Jars and pans stand on a row of twenty of these, set 20 mm apart under a thin liner. Each one spans a basket from side to side and rests on two 4.5 mm side wires, whose axes are at x = ±141.5 mm from the basket's middle. Together they carry 128 N, spread evenly, and must sag so little that jars stay upright. Mounting fittings 16 mm wide stand between some neighbouring pairs, and parts of them rise just outside the side wires, from x = ±143.75. The cabinet is damp. At twenty to a basket, that makes 1,200,000 a year.

Sag decides the diameter. Each wire carries 6.4 N over 283 mm, and at 2.8 mm it sags 3 mm. At 2 mm it would sag 11.5 mm. The stress is 226 N·mm over 2.16 mm³, or 105 MPa, well below the 355 MPa yield of S355 wire.

A thicker wire would crowd the fittings: at 2.8 mm the gap is 17.2 mm, which leaves 0.6 mm on either side of a 16 mm body.

The length is 286 mm. Each end passes the side wire's axis by 1.5 mm, enough for a resistance weld at the crossing, and stops 0.75 mm short of the fittings outside. At over a million a year the shape stays as plain as it can be: straightened from coil and cut square. It is chrome plated together with the welded basket.

The part in FreeCAD (millimetres):

```python
"""Floor wire."""

import FreeCAD as App
import Part
from FreeCAD import Vector

FLOOR_D = 2.8
FLOOR_L = 286

result = Part.makeCylinder(FLOOR_D / 2, FLOOR_L, Vector(-FLOOR_L / 2, 0, 0), Vector(1, 0, 0))
Part.show(result)
```
